The elbow housing of our sanding arm joins the elbow drive to the forearm's roll drive. Origin: elbow axis on the centre plane; x forward, y left, z up.

Elbow reducer: face at y −46, pilot 120, sixteen M6 on 133. Elbow motor: face at y 25, pilot 80, four M6 on 100. Peak torque 612 N m.

Roll gear case: face at x 134, axis at z 195. From that axis, M6 screws at radius 87 (−15, 35, 90, 145, 195°) and at y ±69, z −111, put in from behind; 6 mm dowels at radius 87, 10 and 170°. A 55 mm square motor reaches 128 back from this face, centred at y 20, z 110.

A 54 mm tube on the roll axis turns with the forearm; its rear end runs in a fixed collar, seated at x 70: spigot 58, four M4 on 72. Four 5 to 6 mm leads wind round it in three loose turns and must loosen and tighten over ±190°. The harness enters at the rear through a 36 mm grommet. Fitters need access to the plugs. We build 1,500 a year, for dusty cells.

Two axes cross here, 195 mm apart, with a motor between them and a cable coil round the upper one. That calls for a hollow casting: A356, gravity die cast with two sand cores, treated to T6 and milled from four sides. Walls are 7 mm round the upper room; the barrel has 15 mm at the reducer's bore, to hold its screws.

One core makes the barrel on the elbow axis. The other makes the upper room, with 114 mm of diameter round the tube: 30 mm on each side, so the leads can loosen without rubbing hard. A dome closes its rear and carries the collar's seat.

The reducer and motor sit in bores with O-ring recesses, so the barrel holds grease. At 612 N m each M6 has a share of 612 / (16 × 0.0665) = 575 N, which clamping friction takes.

On the roll face one dowel has a round hole and the other a slot, so the distance between them may vary. A window of 76 by 48 in the left side, with a milled face for a cover, gives access to the plugs.

CAD program (FreeCAD, mm):

```python
"""Elbow housing. J3 is the elbow axis, J4 the roll axis."""

import math
import FreeCAD as App
import Part
from FreeCAD import Vector

ELBOW_RISE = 195
PITCH = {3: 0.5, 4: 0.7, 5: 0.8, 6: 1, 8: 1.25, 10: 1.5, 12: 1.75, 16: 2, 36: 1.5, 60: 1}
CLEARANCE = {3: 3.4, 4: 4.5, 5: 5.5, 6: 6.6, 8: 9, 10: 11, 16: 18}
LEAD = 0.5
SLIP = 0.04
SLOT_PLAY = 0.5  # each way along the slot for a dowel that only clocks a piece
STOCK = 3  # on cast faces that are machined
DRAFT = 2
ORING_DEEP, ORING_WIDE = 1.6, 5.4  # corner recess for a cord of 2: depth, and what it adds to the seat's diameter
HATCH_SIZE, HATCH_LAND = (100, 72), 12  # the cover over the roll motor's plugs, and the land round its window


def polar(radius, angle, centre=(0, 0)):
    return (centre[0] + radius * math.cos(math.radians(angle)), centre[1] + radius * math.sin(math.radians(angle)))


def circle_of(count, pcd):
    """A bolt circle; it straddles the axes."""
    return [polar(pcd / 2, 180 / count + k * 360 / count) for k in range(count)]


def corners(width, height, centre=(0, 0)):
    return [(centre[0] + a * width / 2, centre[1] + b * height / 2) for a, b in ((1, 1), (-1, 1), (-1, -1), (1, -1))]


def oblong(u0, u1, v0, v1, radius):
    """An outline is the band round some circles (u, v, radius), taken anticlockwise; this one is a rounded rectangle."""
    return [(*p, radius) for p in corners(u1 - u0 - 2 * radius, v1 - v0 - 2 * radius, ((u0 + u1) / 2, (v0 + v1) / 2))]


def disc(d, centre=(0, 0)):
    return [(*centre, d / 2)]


def grown(outline, by):
    return [(u, v, r + by) for u, v, r in outline]


def tapped(side, level, points, size, thread):
    return holes(side, level, points, round(size - PITCH[size] + 0.01, 1), thread + 3 * PITCH[size], thread, size)


def passing(side, level, points, size, depth):
    """Clearance holes."""
    return holes(side, level, points, CLEARANCE[size], depth)


def reamed(side, level, points, d, depth):
    return holes(side, level, points, d, depth)


def dowel_slot(side, level, point, fixed, d, depth):
    """It clocks a piece on a dowel, and runs toward the pilot or dowel that fixes the piece, so that their distance may scatter."""
    angle = math.degrees(math.atan2(point[1] - fixed[1], point[0] - fixed[0]))
    outline = [(*polar(way * SLOT_PLAY, angle, point), (d + SLIP / 2) / 2) for way in (1, -1)]
    return flat(side, level + (-depth if side[0] == "+" else depth), outline, depth)


def grease_port(side, level, points, depth, sink=5):
    """The barrel's grease outlet, open while grease comes in from the lower arm through the reducer."""
    return holes(side, level, points, 6.8, depth, 13, 8, (18, sink))


def hatch(centre, inset=0):
    """The outline of a service cover, or with inset that of the window under it."""
    (u, v), (half_u, half_v) = centre, (size / 2 - inset for size in HATCH_SIZE)
    return oblong(u - half_u, u + half_u, v - half_v, v + half_v, 8)


def hatch_screws(centre):
    return corners(*(size - HATCH_LAND - 2 for size in HATCH_SIZE), centre)


def centres(a, b):
    return a[0] * (a[1] + b[1]) / 2


MOTOR_PILOT, MOTOR_PILOT_H, MOTOR_PCD = 80, 4, 100
REDUCER_PILOT, REDUCER_PILOT_L, REDUCER_PCD = 120, 20, 133
MOTOR_PINION, J4_WHEEL = (0.8, 15), (0.8, 99)  # module, teeth
J4_PINION, J4_RING = (1, 13), (1, 146)
ELBOW_Y, J3_MOTOR_Y = -46, 25
HARNESS_HOLE = 36
ELBOW_ROWS = [(-50, 10, 140, -10, 50, 4, 0), (-15, 4, 153, -18, 60, 5, 0), (40, 4, 160, -28, 61, 5, 0), (85, 30, 172, -40, 61, 5, 0), (126, 64, 186, -50, 61, 5, 0)]
ELBOW_WALL, ELBOW_REAR, ELBOW_ENTRY = 7, -48.5, (17, 106)
ELBOW_HATCH, ELBOW_HATCH_Y = (10, 104), 61.5
ELBOW_BACK, J4_PLATE_X, COLLAR_X = 122, 134, 60
J4_OUTLINE = [(0, 0, 98), (-48, -103, 32), (0, -104.2, 32), (48, -103, 32)]
J4_BOLTS = [polar(87, a) for a in (-15, 35, 90, 145, 195)] + [(-69, -111), (69, -111)]
J4_DOWELS = [polar(87, a) for a in (10, 170)]
COUNTER_ANGLE, J4_MOTOR_ANGLE = 252, -12
COUNTER_AT = polar(centres(J4_PINION, J4_RING), COUNTER_ANGLE)
J4_MOTOR_AT = polar(centres(MOTOR_PINION, J4_WHEEL), J4_MOTOR_ANGLE, COUNTER_AT)
COLLAR_SEAT = COLLAR_X + 10
COLLAR_SCREWS = circle_of(4, 72)
COIL_ROOM = 114
J3_CASE_BOLTS, J3_MOTOR_BOLTS = circle_of(16, REDUCER_PCD), circle_of(4, MOTOR_PCD)
J3_OUTLET, J3_OUTLET_X = (-10, 0), -75


def raised(points):
    """Places about the J4 axis, as the elbow sees them."""
    return [(y, z + ELBOW_RISE, *r) for y, z, *r in points]


def elbow_cuts():
    return [
        flat("+X", J4_PLATE_X, raised(grown(J4_OUTLINE, 10)), 10),  # J4 face
        passing("+X", J4_PLATE_X, raised(J4_BOLTS), 6, 16),  # J4 screws
        reamed("+X", J4_PLATE_X, raised(J4_DOWELS[1:]), 6, 7),  # J4 dowel
        dowel_slot("+X", J4_PLATE_X, *raised(J4_DOWELS), 6, 7),
        bore("+X", COLLAR_SEAT + 2, (0, ELBOW_RISE), [(83, 2), (58, 19)], [58]),  # collar seat
        tapped("+X", COLLAR_SEAT, raised(COLLAR_SCREWS), 4, 7.5),  # collar screws
        flat("-Y", ELBOW_Y, disc(162)),  # reducer face
        bore("-Y", ELBOW_Y, (0, 0), [(REDUCER_PILOT + ORING_WIDE, ORING_DEEP), (REDUCER_PILOT, REDUCER_PILOT_L + 1)], [REDUCER_PILOT]),  # J3 reducer seat
        tapped("-Y", ELBOW_Y, J3_CASE_BOLTS, 6, 14),  # J3 case screws
        flat("+Y", J3_MOTOR_Y, disc(117)),  # J3 motor face
        bore("+Y", J3_MOTOR_Y, (0, 0), [(MOTOR_PILOT + ORING_WIDE, ORING_DEEP), (MOTOR_PILOT, MOTOR_PILOT_H + 1), (46, 22)], [MOTOR_PILOT]),  # J3 motor seat
        tapped("+Y", J3_MOTOR_Y, J3_MOTOR_BOLTS, 6, 13),  # J3 motor screws
        flat("+Y", ELBOW_HATCH_Y, grown(hatch(ELBOW_HATCH), 6)),  # cover face
        tapped("+Y", ELBOW_HATCH_Y, hatch_screws(ELBOW_HATCH), 5, 10),  # cover screws
        flat("-X", ELBOW_REAR, disc(46, ELBOW_ENTRY), 8),  # grommet seat
        bore("-X", ELBOW_REAR, ELBOW_ENTRY, [(HARNESS_HOLE, 10)]),  # harness entry
        grease_port("-X", J3_OUTLET_X, [J3_OUTLET], 23),  # J3 grease outlet
        holes("-X", ELBOW_BACK, raised(J4_BOLTS), 0, 0, sink=(14, 8)),  # screw seats
    ]


def plane(side, level, point=(0, 0)):
    """Origin, x and z directions of the plane that faces side ("+X" ... "-Y") at level, with its origin at a place on it."""
    (u, v), out = point, 1 if side[0] == "+" else -1
    if side[1] == "X":
        return Vector(level, u, v), Vector(0, 1, 0), Vector(out, 0, 0)
    return Vector(u, level, v), Vector(1, 0, 0), Vector(0, out, 0)


def polygon(points):
    return Part.Face(Part.makePolygon(points + points[:1]))


def band(outline, axis, level):
    """The wire round an outline, square to an axis at level."""
    def at(point):
        return plane("+" + axis, level, point)[0]

    if len(outline) == 1:
        u, v, r = outline[0]
        return Part.Wire([Part.Circle(at((u, v)), plane("+" + axis, level)[2], r).toShape()])
    pairs = list(zip(outline, outline[1:] + outline[:1]))
    normals = [math.degrees(math.atan2(b[1] - a[1], b[0] - a[0]) - math.acos((a[2] - b[2]) / math.dist(a[:2], b[:2]))) for a, b in pairs]
    edges = []
    for k, (a, b) in enumerate(pairs):
        sweep = (normals[k] - normals[k - 1]) % 360
        edges.append(Part.Arc(*(at(polar(a[2], normals[k - 1] + sweep * f, a)) for f in (0, 0.5, 1))).toShape())
        edges.append(Part.LineSegment(at(polar(a[2], normals[k], a)), at(polar(b[2], normals[k], b))).toShape())
    return Part.Wire(edges)


def prism(outline, axis, start, end, draft=0):
    """Extrudes an outline along an axis; with draft it narrows toward the end."""
    if draft:
        narrow = grown(outline, -abs(end - start) * math.tan(math.radians(draft)))
        return Part.makeLoft([band(outline, axis, start), band(narrow, axis, end)], True, True)
    return Part.Face(band(outline, axis, start)).extrude(plane("+" + axis, 0)[2] * (end - start))


def spin(section, side, level, point=(0, 0)):
    """Revolves a section of (radius, z) corners about the normal of a plane."""
    origin, x_dir, z_dir = plane(side, level, point)
    return polygon([origin + x_dir * r + z_dir * z for r, z in section]).revolve(origin, z_dir, 360)


def flat(side, level, outline, over=STOCK + 3):
    """All above level, within the outline."""
    return prism(outline, side[1], level, level + (over if side[0] == "+" else -over))


def holes(side, level, points, d, depth, thread=0, size=None, sink=None):
    section = hole_section(d, depth, thread, size, sink)
    return [spin(section, side, level, p) for p in points]


def hole_section(d, depth, thread, size, sink):
    """Half a hole, from its mouth at z = 0: counterbore, thread at its major diameter, drilled depth and point."""
    points = [(0, sink[1]), (sink[0] / 2, sink[1]), (sink[0] / 2, 0)] if sink else [(0, 0)]
    if not d:
        return points + [(0, 0)]
    r = d / 2
    points += [(size / 2, 0), (size / 2, -thread), (r, -thread)] if thread else [(r, 0)]
    return points + [(r, -depth), (0, -depth - r * math.tan(math.radians(20)))]


def bore(side, level, centre, steps, seats=()):
    """steps: (diameter, depth); seats: diameters that fit"""
    points, top = [(0, 0)], 0
    for d, depth in steps:
        points += [(d / 2 + LEAD, top), (d / 2, top - LEAD)] if d in seats else [(d / 2, top)]
        top = -depth
        points.append((d / 2, top))
    return spin(points + [(0, top)], side, level, centre)


def machine(part, cuts):
    """Takes a list of faces, bores and holes out of a part."""
    drilled = []
    for cut in cuts:
        if isinstance(cut, list):
            drilled += cut
        else:
            part = part.cut(cut)
    return part.cut(drilled).removeSplitter()


def rod(d, side, start, end, point=(0, 0)):
    return prism(disc(d, point), side, start, end)


def draft_ends(part, start, end, angle=1.2):
    """Slopes both end faces of a part along X away from the die's parting at y = 0."""
    fall = 200 * math.tan(math.radians(angle))
    section = [(start, 0), (start + fall, 200), (end - fall, 200), (end, 0), (end - fall, -200), (start + fall, -200)]
    return part.common(polygon([Vector(x, y, -400) for x, y in section]).extrude(Vector(0, 0, 800)))


def spline_poles(points, first, last):
    """Poles of the cubic spline through points at parameters 0, 1, 2 ..., with these derivatives at its ends."""
    count = len(points) - 1
    factors, sums = [0], [first]
    for i in range(1, count):
        factor = 1 / (4 - factors[-1])
        sums.append(((points[i + 1] - points[i - 1]) * 3 - sums[-1]) * factor)
        factors.append(factor)
    slopes = [last]
    for i in range(count - 1, -1, -1):
        slopes = [sums[i] - slopes[0] * factors[i]] + slopes
    inner = [points[i] * 2 - slopes[i] * (2 / 3) - points[i - 1] - slopes[i - 1] * (1 / 3) for i in range(1, count)]
    return [points[0], points[0] + first * (1 / 3), *inner, points[-1] - last * (1 / 3), points[-1]]


def oval(x, y0, y1, z0, z1, power, mid, slope):
    """The outline across X at x: y0 to y1 wide at height mid, z0 to z1 high. Both halves lean in from mid by slope, the draft."""
    y, half, edges = (y0 + y1) / 2, (y1 - y0) / 2, []
    for high, order in ((z1 - mid, 1), (z0 - mid, -1)):
        lean = min(slope * abs(high), 0.6 * half)
        turns = [k * math.pi / 400 for k in range(401)]
        rise = [abs(math.sin(t)) ** (2 / power) if 0 < k < 400 else 0 for k, t in enumerate(turns)]
        fine = [Vector(x, y + (half - lean * r) * math.copysign(abs(math.cos(t)) ** (2 / power), math.cos(t)), mid + high * r) for t, r in zip(turns, rise)]
        run = [0]
        for a, b in zip(fine, fine[1:]):
            run.append(run[-1] + (b - a).Length)
        points, i = [fine[0]], 0
        for k in range(1, 12):
            s = run[-1] * k / 12
            while run[i + 1] <= s:
                i += 1
            points.append(fine[i] + (fine[i + 1] - fine[i]) * ((s - run[i]) / (run[i + 1] - run[i])))
        points.append(fine[-1])
        ways = [Vector(0, -lean, way * high) * (run[-1] / 12 / math.hypot(lean, high)) for way in (1, -1)]
        curve = Part.BSplineCurve()
        curve.buildFromPolesMultsKnots(spline_poles(points, *ways)[::order], [4] + [1] * 11 + [4], [float(k) for k in range(13)], False, 3)
        edges.append(curve.toShape())
    return Part.Wire(edges)


def even(rows):
    """Rows at even steps, on curves that pass through the given ones and never overshoot them."""
    steps = [math.hypot(b[0] - a[0], max(abs(v - u) for u, v in zip(a[1:5], b[1:5]))) for a, b in zip(rows, rows[1:])]
    rates = [[(v - u) / h for u, v in zip(a, b)] for a, b, h in zip(rows, rows[1:], steps)]
    slopes = [rates[0], *([2 * p * q / (p + q) if p * q > 0 else 0 for p, q in zip(a, b)] for a, b in zip(rates, rates[1:])), rates[-1]]
    out, count = [], min(max(round(sum(steps) / 20), 12), 40)
    for i in range(count):
        s, k = i * sum(steps) / (count - 1), 0
        while k < len(steps) - 1 and s > steps[k]:
            s, k = s - steps[k], k + 1
        t, h = s / steps[k], steps[k]
        out.append([(1 + 2 * t) * (1 - t) ** 2 * a + t * (1 - t) ** 2 * h * p + t * t * (3 - 2 * t) * b + t * t * (t - 1) * h * q for a, b, p, q in zip(rows[k], rows[k + 1], slopes[k], slopes[k + 1])])
    return out


def laid(rows, wall=0):
    """The rows of a body, or with wall of the room inside it."""
    if wall:
        near = [(rows[max(k - 1, 0)], rows[min(k + 1, len(rows) - 1)]) for k in range(len(rows))]
        rows = [[r[0], *(r[i] + wall * math.hypot(1, (b[i] - a[i]) / (b[0] - a[0])) * (1 if i % 2 else -1) for i in range(1, 5)), *r[5:]] for r, (a, b) in zip(rows, near)]
        rows[0][0] += wall
        rows[-1][0] -= wall
    return even(rows)


def sculpted(rows, wall=0):
    """A body lofted through its rows, then laid on its side."""
    rows = laid(rows, wall)
    near = [(rows[max(k - 1, 0)], rows[min(k + 1, len(rows) - 1)]) for k in range(len(rows))]
    steep = [min(math.hypot(1, max(abs(b[1] - a[1]), abs(b[2] - a[2])) / (b[0] - a[0])), 4) for a, b in near]
    wires = [oval(*r, math.tan(math.radians(DRAFT)) * s) for r, s in zip(rows, steep)]
    return Part.makeLoft(wires, True, False, False, 8).rotated(Vector(0, 0, 0), Vector(1, 0, 0), 90)


def elbow_rows():
    return [(x, z0, z1, -y1, -y0, power, -mid) for x, z0, z1, y0, y1, power, mid in ELBOW_ROWS]


def elbow_outside():
    part = draft_ends(prism(raised(J4_OUTLINE), "X", ELBOW_BACK - 8, J4_PLATE_X + 8), ELBOW_BACK - 3.5, J4_PLATE_X + 4)
    part = part.fuse(draft_ends(sculpted(elbow_rows()), ELBOW_REAR - 1.4, 200))
    part = part.fuse(prism(grown(hatch(ELBOW_HATCH), 2), "Y", 14, ELBOW_HATCH_Y + 2, DRAFT))
    dome = spin([(0, -STOCK - 2), (45, -STOCK), (54, 4), (61, 16), (64, 30), (65, 52), (68, 58), (72, 64), (0, 64)], "+X", COLLAR_X, (0, ELBOW_RISE))  # dome over the cable coil
    part = part.fuse(dome)
    # J3 barrel, drawn out into a tray under the motor
    barrel = spin([(0, ELBOW_Y - STOCK), (75, ELBOW_Y - STOCK), (77, 0), (74, 35), (68, 108), (63, 108), (60, J3_MOTOR_Y + STOCK), (0, J3_MOTOR_Y + STOCK)], "+Y", 0)
    above = polygon([Vector(-90, y, z) for y, z in ((34, 90), (36, -26), (120, -32), (120, 90))]).extrude(Vector(180, 0, 0))
    return part.fuse(barrel.cut(above))


def elbow_cores():
    room = sculpted(elbow_rows(), ELBOW_WALL)
    y, z = raised([J4_MOTOR_AT])[0]
    room = room.fuse(prism(oblong(y - 30.5, y + 30.5, z - 30.5, z + 56, 8), "X", 100, J4_PLATE_X + 45))
    room = room.fuse(spin([(0, -35), (26.5, -35), (26.5, 12), (49, 12), (55, 20), (COIL_ROOM / 2, 30), (COIL_ROOM / 2, 119), (0, 119)], "+X", COLLAR_X, (0, ELBOW_RISE)))
    room = room.fuse(prism(hatch(ELBOW_HATCH, HATCH_LAND), "Y", 28, ELBOW_HATCH_Y + 35))
    for point in hatch_screws(ELBOW_HATCH):
        room = room.cut(rod(12, "Y", ELBOW_HATCH_Y - 16, ELBOW_HATCH_Y, point))
    room = room.cut(rod(150, "Y", -80, 80))
    barrel_core = spin([(0, -85), (57, -85), (57, -28), (54, -28), (54, 1), (48, 6.5), (43, 6.5), (38, 12), (20, 12), (20, J3_MOTOR_Y + STOCK), (60.5, J3_MOTOR_Y + STOCK), (64.5, 140), (0, 140)], "+Y", 0)
    return [room, barrel_core]


part = elbow_outside()
for core in elbow_cores():
    part = part.cut(core)

result = machine(part, elbow_cuts())
Part.show(result)
```
